A drive wheel's outer face needs a cap that hides its screws and can be taken off on site with a flat blade, again and again. It sits in a round recess of 150 mm diameter and 3 mm depth in a plastic ring. The recess floor is 2.5 mm thick and holds three rubber grommets of 3 mm bore, equally spaced on a 58 mm radius, with 9.5 mm of free depth from the floor's face to the hub behind. Three screw heads, 2.2 mm high, stand on the floor on a 53 mm radius. The cap turns with the wheel at up to 143 rpm, gets knocked by shelving, and may stand 5 mm proud of the ring. Number a year: 1,600.

Snap hooks would tire with repeated removal, so the grip is left to the rubber. Three moulded pegs, tapering from 3.4 to 3.2 mm, press into the 3 mm grommets. Their last 1.5 mm narrows to a lead-in, and they end 5.5 mm behind the floor's face, clear of the hub.

The disc is 148 mm across, which leaves a 1 mm gap all round. A notch 3 mm deep in its edge lets a blade in; without it the blade would have to start in that gap and would mark the ring.

The face is gently domed and stands 3 mm proud at its middle. The dome stiffens a 2 mm skin and lifts it over the screw heads. A rim runs down to the recess floor and carries knocks there. ABS is tough enough for this. Pegs, dome and rim all release along the wheel's axis, so a simple two-part mould forms the cap in one shot.

CAD program (CadQuery, mm):

```python
"""Wheel cap. z runs outward along the wheel's axis; the recess floor's face lies at z = 35 and the ring's face at z = 38."""

import math
import cadquery as cq

SEAM = 1
RIM_HALF = 22
COVER_PAD = 10.5
TRIM_IN = 75
TRIM_AT = RIM_HALF + COVER_PAD
TRIM_FACE = 38
CAP_CROWN = 41
CAP_R = TRIM_IN - SEAM
PRY_NOTCH = (9, 3)  # diameter, depth


def contour(corners):
    """A closed XZ outline through corners (u, v) or (u, v, radius); the first corner is sharp."""
    outline = cq.Workplane("XZ").moveTo(*corners[0])
    for before, corner, after in zip(corners, corners[1:], corners[2:] + corners[:1]):
        if len(corner) == 2:
            outline = outline.lineTo(*corner)
            continue
        p, radius = cq.Vector(*corner[:2]), corner[2]
        a = (cq.Vector(*before[:2]) - p).normalized()
        b = (cq.Vector(*after[:2]) - p).normalized()
        half = a.getAngle(b) / 2
        start = p + a * (radius / math.tan(half))
        middle = p + (a + b).normalized() * (radius / math.sin(half) - radius)
        end = p + b * (radius / math.tan(half))
        outline = outline.lineTo(start.x, start.y).threePointArc((middle.x, middle.y), (end.x, end.y))
    return outline.close()


def turned(profile):
    """Revolves a profile (radius, z) about z."""
    return contour(profile).revolve(360, (0, 0), (0, 1))


TRIM_T = 2.5
CAP_PEGS = (58, 3)  # radius, count
PEG_D = 3.3

floor, crown = TRIM_AT + TRIM_T, CAP_CROWN
cap = turned([
    (0, crown),
    (CAP_R / 2, crown, 600),
    (CAP_R - 0.1, TRIM_FACE, 1),
    (CAP_R, floor),
    (CAP_R - 1.7, floor),
    (CAP_R - 1.8, TRIM_FACE - 1.85, 0.6),
    (CAP_R / 2, crown - 2, 600),
    (0, crown - 2),
])

peg = turned([
    (0, TRIM_FACE),
    ((PEG_D + 0.1) / 2, TRIM_FACE),
    ((PEG_D - 0.1) / 2, TRIM_AT - 1.5),
    ((PEG_D - 1.2) / 2, TRIM_AT - 3),
    (0, TRIM_AT - 3),
]).val()
pegs = (
    cq.Workplane("XY")
    .polarArray(CAP_PEGS[0], 0, 360, CAP_PEGS[1])
    .eachpoint(lambda loc: peg.moved(loc))
)

# a blade levers it off here
notch = (
    cq.Workplane("XY")
    .polarArray(CAP_R + PRY_NOTCH[0] / 2 - PRY_NOTCH[1], 60, 360, 1)
    .circle(PRY_NOTCH[0] / 2)
    .extrude(CAP_CROWN + 1)
)

result = cap.union(pegs).cut(notch)
```
